Needed: a support that holds a circuit board in front of the oil unit of a leg brace, 200 a year.

Datum: the lower of two M3 threads in the unit's flat face; x back, z up, heights off that face (mm).
- Second M3 thread at (−8, 41.4), in an 8.5 mm spot face level with the flat.
- Cylinder bulge: vertical, centred at x −16, 11.5 radius, crest 3.0 high. A second bulge, 13.5 radius, is centred at x −41.5. Both run into the flat in 6.2 mm fillets.
- Pressure sensor at (−2, 31): 10.4 across, 5.5 high, with its lead leaving downward.
- Board: underside at 6.1 high, 1.2 thick, with solder joints beneath; 2.2 × 6.5 thread-forming screws at (−28.5, 19), (−28.5, 55) and (6, 54).
- Keys on the board, at (−13.5, 35.5), (−13.5, 57) and (−13.5, 73.5), are pressed with up to 30 N.
- The M3 heads must stay below the board.

The board's screws don't line up with the unit's threads, and a bulge and a sensor lie between. An irregular bridge joins them. Printed in PA12 powder, it can have bosses on both faces, and the nylon holds thread-forming screws.

The plate lies 0.3 mm off the unit all over, so it is 4.6 mm thick over the flat and 1.6 mm over the cylinder's crest. Two 8 mm bosses stand on the unit's face. The M3 heads sink into 6 mm counterbores with 3 mm of nylon under them.

Three 5 mm bosses carry the board 1.2 mm above the plate, which leaves room for solder joints. They stand beside the bulges, where boss and plate together are 5.8 mm deep, so that the screws get all 5.3 mm of their thread into nylon through 1.7 mm holes.

The outline steps round the sensor with 0.8 mm to spare, and a slanted arm runs down to the lower thread past the sensor's lead.

The top key is why the plate is closed and fills the room beneath it. This key stands 19 mm above the upper board screws, so 30 N on it levers the lower screw up with 30 × 19 / 36 = 16 N. In a plate 1.6 mm thick all over, with a 10 × 26 mm window, a band 9 mm wide would carry that 14.5 mm sideways: 230 N mm, or 60 MPa, where PA12 breaks at about 48 MPa. The closed plate is thinnest over the crest, 12.5 mm from the screw. There 16 × 12.5 = 200 N mm spreads, at 45°, over 16.5 mm of its width, which makes 28 MPa. The upper screws only press the plate down, and after 0.3 mm it rests on the unit.

The model, in build123d:

```python
"""Board carrier.

The origin is on the cylinder's axis: the datum thread's mouth lies at (16, -8.5, 92), and heights off the face run toward -y.
"""

from build123d import *

MAIN_LOBE_D = 23
ACC_X, ACC_LOBE_D = -25.5, 27  # the second bulge
LOBE_FILLET = 6.2  # where the bulges run into the flat
GAP = 0.3  # between plate and unit
SLAB = 8.5
BODY_SCREWS = ((16, 92), (8, 133.4))
BOARD_Y = -14.6
BOARD_SCREWS = ((-12.5, 111), (-12.5, 147), (22, 146))
CLEARANCE = {2.2: 2.6, 2.5: 2.9, 3: 3.4, 4: 4.5, 5: 5.5}
PILOT = 1.7  # for 2.2 mm thread-forming screws
OUT = Rot(90, 0, 0)
CUT = Mode.SUBTRACT


def outline(*corners, grow=0):
    """A sketch through corners (u, v) or (u, v, radius)."""
    with BuildSketch() as sketch:
        Polygon(*[corner[:2] for corner in corners], align=None)
        for u, v, radius in (corner for corner in corners if len(corner) == 3):
            fillet(sketch.vertices().sort_by_distance((u, v, 0))[0], radius)
        if grow:
            offset(amount=grow)
    return sketch.sketch


def patch(u0, u1, v0, v1, *radius):
    return outline((u0, v0, *radius), (u1, v0, *radius), (u1, v1, *radius), (u0, v1, *radius))


def discs(d, *centres):
    with BuildSketch() as sketch:
        with Locations(*(centres or [(0, 0)])):
            Circle(d / 2)
    return sketch.sketch


def across(sketch, y0, y1, mode=Mode.ADD, frame=Location()):
    """Extrudes a sketch in (x, z) from y0 to y1."""
    extrude(frame * Pos(0, max(y0, y1), 0) * OUT * sketch, abs(y1 - y0), dir=Plane(frame * OUT).z_dir, mode=mode)


# bridges the hydraulic body under the main board
over, face = BOARD_Y + 1.2, SLAB + GAP
with BuildSketch() as room:  # the unit from above, larger by the gap
    add(patch(ACC_X, 40, -face, face))
    add(discs(MAIN_LOBE_D + 2 * GAP))
    add(discs(ACC_LOBE_D + 2 * GAP, (ACC_X, 0)))
    fillet([v for v in room.vertices() if ACC_X < v.X < 10 and abs(abs(v.Y) - face) < 0.01], LOBE_FILLET - GAP)
with BuildPart() as carrier:
    across(outline((-16, 107, 2), (3, 107, 2), (3, 98, 3), (12, 88, 2), (20, 88, 2), (20, 97, 2), (8, 103, 3), (8, 129, 2),
                   (25.5, 129, 2), (25.5, 151, 2), (-16, 151, 2)), over, -SLAB)
    extrude(Pos(0, 0, 80) * room.sketch, 80, dir=(0, 0, 1), mode=CUT)  # the plate follows the unit, and is thick beside the bulges
    across(discs(8, *BODY_SCREWS), over, -SLAB)
    across(discs(6, *BODY_SCREWS), over, -SLAB - 3, CUT)
    across(discs(CLEARANCE[3], *BODY_SCREWS), over, -SLAB, CUT)
    across(discs(5, *BOARD_SCREWS), BOARD_Y, -SLAB - 1)
    across(discs(PILOT, *BOARD_SCREWS), BOARD_Y, -SLAB, CUT)

result = carrier.part
```
